A linear actuator moves the outer sleeve of a water nozzle to change the spray. This part links the actuator's rod to the sleeve.

- Sleeve: aluminium, with a flat on its underside 78 mm from the nozzle's axis. The flat is 35 mm wide and 25 mm long, and begins 0.5 mm behind the rod's end. Threads in it can be 9.5 mm deep at most.
- Rod: 14 mm thick, parallel to the nozzle's axis and 105 mm from it, with an M6 thread 14 mm deep in its flat end.
- Force: 500 N in both directions along the rod, 750 N peak.
- It must not rock on the sleeve, and must come off so that the sleeve can be drawn forward.
- Wet; 100 a year.

The force acts 27 mm below the flat, so the lug tries to tip: 750 × 0.027 = 20 N m. What resists is its length along the nozzle. I use nearly all of the flat, 24 mm. The two screws to the sleeve stand in the middle, 12 mm from the edge, and share 20 / 0.012 = 1.7 kN, or 0.85 kN each. M5 carries that.

A plain block does the job: 6061 flat bar, sawn off, milled to 30 × 37 × 24 mm, drilled and anodised. A bent bracket would be lighter but would flex at each reversal.

The M5 screws run through the full 37 mm height, 9 mm either side of the middle. The M6 screw to the rod crosses between them, 10 mm above the lower face, with about 3 mm of metal left on each side. An M6 × 35 screw reaches 11 mm into the rod.

The part in CadQuery (millimetres):

```python
"""Sleeve lug. z runs forward on the nozzle's axis, with the rod's end at z = 226; y is up."""

import cadquery as cq

CLEAR = {3: 3.4, 4: 4.5, 5: 5.5, 6: 6.6, 8: 9, 10: 11, 12: 13.5, 16: 17.5}
ACTUATOR_R = 105
SLEEVE_LUG_Z = (226, 250)
SLEEVE_FLAT = 78

ACTUATOR_AT = (0, -ACTUATOR_R)
LUG_SCREWS = [(k * 9, sum(SLEEVE_LUG_Z) / 2) for k in (-1, 1)]

height, length = ACTUATOR_R + 10 - SLEEVE_FLAT, SLEEVE_LUG_Z[1] - SLEEVE_LUG_Z[0]
lug = (
    cq.Workplane("XY", origin=(0, -SLEEVE_FLAT - height, SLEEVE_LUG_Z[0]))
    .box(30, height, length, centered=(True, False, False))
    .copyWorkplane(cq.Workplane("XZ", origin=(0, -ACTUATOR_R - 10, 0)))
    .pushPoints(LUG_SCREWS)
    .hole(CLEAR[5])
    .copyWorkplane(cq.Workplane("XY", origin=(0, 0, SLEEVE_LUG_Z[1])))
    .pushPoints([ACTUATOR_AT])
    .hole(CLEAR[6])
)

result = lug
```
